- One of a pair of arms that cross the inner arms of a scissor lift table.
- Datum: rear pivot. Centre pivot at 400 mm, front pivot at 800 mm, in line; all take 16 mm pins.
- A 10 mm pin for a service prop sits 50 mm from the datum.
- Two tie bars, 30 x 8 mm, butt against the inner face: at 200 mm, 16.5 mm below the pivot line, and at 640 mm, 16.5 mm above it. A 25 mm roller boss joins the outer face at the datum.
- Front pivot: between lugs 12.4 mm apart, 17.5 mm under the table top and 20 mm from a beam ahead.
- Table down: a deck lies 20 mm below the rear pivot, and a crossbar 26.5 mm above the pivot line at 474 to 494 mm.
- Load: 2.0 kN down at the front pivot, balanced by the same at the rear and twice that up at the centre.
- 3,000 a year.

Equal loads at the ends make the centre the weak spot, with 2.0 kN x 400 mm = 800 Nm. The crossbar above limits the depth there, so I take 50 mm, which clears it by about 1.5 mm. With the 16 mm hole, 10 mm plate has 4,030 mm³ and sees 198 MPa. That suits S355.

The full depth runs for 380 mm about the centre. From there the arm tapers to rounded ends of 16 mm radius, which clear the table top by 1.5 mm and the deck by 4 mm. The 10 mm thickness leaves 1.2 mm of play on each side between the front lugs.

The outline is laser-cut. The pivot holes and the 10 mm prop hole are cut undersize and reamed after the tie bars and boss are welded on, so that both arms line up. The prop hole lies near one end only, so check which way round the arm is before welding.

The model, in FreeCAD:

```python
"""Outer arm. The origin is the centre pivot; the rear pivot, the brief's datum, is at x = -400. +x is the front, +z is up."""

import FreeCAD as App
import Part
from FreeCAD import Vector

FLOAT = 0.5
PLATE_T = 6
ARM_L, ARM_H, ARM_T, ARM_TAPER, EYE_R, PIN_D = 800, 50, 10, 210, 16, 16
SAFETY_X = -350
SAFETY_PIN = (10, ARM_T + PLATE_T + 2 * FLOAT)

end, wide = ARM_L / 2, ARM_L / 2 - ARM_TAPER
y = -ARM_T / 2

top = Part.makePolygon([
    Vector(-end, y, EYE_R),
    Vector(-wide, y, ARM_H / 2),
    Vector(wide, y, ARM_H / 2),
    Vector(end, y, EYE_R),
])
front_eye = Part.Arc(
    Vector(end, y, EYE_R), Vector(end + EYE_R, y, 0), Vector(end, y, -EYE_R)
).toShape()
bottom = Part.makePolygon([
    Vector(end, y, -EYE_R),
    Vector(wide, y, -ARM_H / 2),
    Vector(-wide, y, -ARM_H / 2),
    Vector(-end, y, -EYE_R),
])
rear_eye = Part.Arc(
    Vector(-end, y, -EYE_R), Vector(-end - EYE_R, y, 0), Vector(-end, y, EYE_R)
).toShape()

outline = Part.Wire(top.Edges + [front_eye] + bottom.Edges + [rear_eye])
arm = Part.Face(outline).extrude(Vector(0, ARM_T, 0))

pins = [
    Part.makeCylinder(PIN_D / 2, 2 * ARM_T, Vector(x, -ARM_T, 0), Vector(0, 1, 0))
    for x in (-end, 0, end)
]
safety_pin = Part.makeCylinder(
    SAFETY_PIN[0] / 2,
    2 * SAFETY_PIN[1],
    Vector(SAFETY_X, -SAFETY_PIN[1], 0),
    Vector(0, 1, 0),
)

result = arm.cut(pins).cut(safety_pin)
Part.show(result)
```
